The flexible gear of a 50 to 1 strain wave reducer is bolted to the output at one end and sprung oval at the other, about 100 times a second, while it carries 38 N m, and 182 N m in a shock. Heights are from its seat on the output: a Ø20 pilot, eight M6 screws on Ø30 and two 3 mm dowels on Ø26, in line with gaps between screws and 2.8 high, hold it there, under a clamp of about Ø40 that bears at 3 mm; a Ø60 bearing ring, 9 wide and centred at 28 mm, lifts the wall 0.5 mm at two opposite places; and a fixed gear with 102 teeth of module 0.6, tips Ø62.7, surrounds it from 21 to 34 mm, with Ø66 of room below. It runs in grease, must pass through that gear while round, and 6,000 are needed a year.

A ratio of 50 against 102 teeth gives 100 here. The part must flex endlessly and still carry the shock, so it is 42CrMo4, forged as a cup, hardened to 40 HRC, turned, hobbed and ground thin. Hardened after hobbing, it could warp by more than the 0.02 that its tips have to spare.

- The bore is Ø60 for the bearing, with a small cone at the mouth to take in the oval.
- Tips at Ø62.66 pass the fixed gear by 0.02 a side.
- The barrel wall is 0.35. The diaphragm thins from 0.4 at the boss to 0.22 at Ø52, where the shock shear peaks: 2 × 182,000 / (π × 52² × 0.22) = 195 MPa.
- The mouth flares more than the wall over the balls. The teeth are therefore full for only 3 mm of their length and fall away by 0.45° a flank beyond, and their tips taper to Ø62 at the rear.
- The boss is Ø40 × 3, stiff enough to clamp, and a 1.2 fillet leads into the diaphragm.

The model, in build123d:

```python
"""Flexspline. A thin cup with teeth round its mouth; a tooth lies on +x."""

import math
from build123d import *

EDGE = 0.5  # chamfer of the bore's edge under the clamp
LEAD = 0.3  # all other chamfers
SLIP = 0.02  # the tips pass the fixed gear by so much a side
CUP_TEETH = 100
MODULE = 0.6
PRESSURE_ANGLE = 20
SHIFT = 2.15  # lifts the teeth clear of the cup's bore, which has the size of their reference circle
THINNING = 0.1  # the cup's teeth are hobbed so much thinner than standard
TOOTH_WIDTH = 13
RING_TIP_D = 62.7
CUP_TIP_D = RING_TIP_D - 2 * SLIP  # the cup passes through the housing's teeth while it is round; the cam then lifts it 0.48 into them over the balls, and 0.6 at the mouth
CUP_ROOT_D, CUP_ROOT_R = MODULE * (CUP_TEETH - 2.5 + 2 * SHIFT), 0.2  # the housing's tips stay 0.19 above this root, and off its fillets
TOOTH_CLEARANCE = 0.1
CROWN_AT, CROWN_W, CROWN_LEAN = 7, 3, 0.45  # middle of the full part from the mouth, its width, and degrees of each flank beyond it: 0.043 a flank at the mouth
RELIEF_D, RELIEF_FROM, RELIEF_TO = 62, 10, 14  # the tips taper to this size between these distances from the mouth, so that their rear ends enter the gaps
OUTPUT_BORE = 20  # H7, takes the Ø20 pilot
CUP_L = 34
CUP_BORE = 60
CUP_WALL, CUP_CORNER = 0.35, 1.5
DIAPHRAGM_ROOT, DIAPHRAGM, DIAPHRAGM_THIN_D = 0.4, 0.22, 52  # it thins from the boss to this diameter, so that it follows the flare with 170 MPa
MOUTH_LEAD, MOUTH_LEAD_L = 0.25, 1  # with the outer ring's chamfer, this cone takes in the wave generator's long axis and springs the round mouth oval
TOOTH_RUNOUT = 3
BOSS_D, BOSS_T, BOSS_FILLET = 40, 3, 1.2
CUP_PCD = 30
CUP_SCREWS = 8
CUP_HOLE_D = 6.5
CUP_SCREW_ANGLE = 180 / CUP_SCREWS
DOWEL_PCD = 26
DOWELS = 2
DOWEL_D = 3
CUP = [
    (OUTPUT_BORE, 0, chamfer, LEAD),
    (BOSS_D, 0, chamfer, LEAD),
    (BOSS_D, BOSS_T - DIAPHRAGM_ROOT, fillet, BOSS_FILLET),
    (DIAPHRAGM_THIN_D, BOSS_T - DIAPHRAGM, fillet, 20),
    (CUP_BORE + 2 * CUP_WALL, BOSS_T - DIAPHRAGM, fillet, CUP_CORNER + CUP_WALL),
    (CUP_BORE + 2 * CUP_WALL, CUP_L - TOOTH_WIDTH - TOOTH_RUNOUT, fillet, 5),
    (RELIEF_D, CUP_L - RELIEF_TO),
    (CUP_TIP_D, CUP_L - RELIEF_FROM),
    (CUP_TIP_D, CUP_L, chamfer, LEAD),
    (CUP_BORE + 2 * MOUTH_LEAD, CUP_L),
    (CUP_BORE, CUP_L - MOUTH_LEAD_L),
    (CUP_BORE, BOSS_T, fillet, CUP_CORNER),
    (OUTPUT_BORE, BOSS_T, chamfer, EDGE),
]


def half_section(corners):
    with BuildSketch(Plane.XZ) as section:
        Polygon(*[(d / 2, z) for d, z, *_ in corners], align=None)
        for d, z, finish, size in sorted((c for c in corners if len(c) == 4), key=lambda c: c[3]):
            finish(section.vertices().sort_by_distance((d / 2, z, 0))[0], size)
    return section.sketch


def polar(r, degrees):
    return r * math.cos(math.radians(degrees)), r * math.sin(math.radians(degrees))


def bolt_circle(pcd, count, first=0):
    return [polar(pcd / 2, first + 360 * k / count) for k in range(count)]


CUP_SCREW_HOLES = bolt_circle(CUP_PCD, CUP_SCREWS, CUP_SCREW_ANGLE)
DOWEL_HOLES = bolt_circle(DOWEL_PCD, DOWELS)


def cup_flank(r, from_mouth):
    """Degrees from the middle of one of the cup's teeth to its involute flank, at radius r and that far from the mouth."""
    alpha, pitch_d = math.radians(PRESSURE_ANGLE), MODULE * CUP_TEETH
    here = math.acos(pitch_d / 2 * math.cos(alpha) / r)
    crowning = 2 * max(abs(from_mouth - CROWN_AT) - CROWN_W / 2, 0) * math.tan(math.radians(CROWN_LEAN))
    thickness = MODULE * (math.pi / 2 + 2 * SHIFT * math.tan(alpha)) - THINNING - crowning
    return math.degrees(thickness / pitch_d + (math.tan(alpha) - alpha) - (math.tan(here) - here))


def cup_gap(from_mouth):
    """The section of the gap between two of the cup's teeth, that far from the mouth."""
    radii = [CUP_ROOT_D / 2, (CUP_ROOT_D + CUP_TIP_D) / 4, CUP_TIP_D / 2 + TOOTH_CLEARANCE]
    with BuildSketch(Plane.XY.offset(CUP_L - from_mouth)) as gap:
        with BuildLine():
            left, right = ([polar(r, side * (180 / CUP_TEETH - cup_flank(r, from_mouth))) for r in radii] for side in (1, -1))
            ThreePointArc(*left)
            ThreePointArc(*right)
            Line(left[0], right[0])
            Line(left[-1], right[-1])
        make_face()
        fillet(gap.vertices().sort_by(Axis.X)[:2], CUP_ROOT_R)
    return gap.sketch


# In the unit the wave generator springs its mouth oval. It is turned and hobbed round, and drawn so, with the wave generator 0.5 into its wall
with BuildPart() as gap:
    loft([cup_gap(from_mouth) for from_mouth in (0, CROWN_AT - CROWN_W / 2, CROWN_AT + CROWN_W / 2, TOOTH_WIDTH + TOOTH_RUNOUT)], ruled=True)
with BuildPart() as cup:
    revolve(half_section(CUP), axis=Axis.Z)
    with PolarLocations(0, CUP_TEETH, 180 / CUP_TEETH):
        add(gap.part, mode=Mode.SUBTRACT)
    with Locations(CUP_SCREW_HOLES):
        Hole(CUP_HOLE_D / 2)
    with Locations(Plane.XY.rotated((180, 0, 0))), Locations(DOWEL_HOLES):
        CounterSinkHole(DOWEL_D / 2, DOWEL_D / 2 + LEAD, BOSS_T, counter_sink_angle=90)

result = cup.part
```
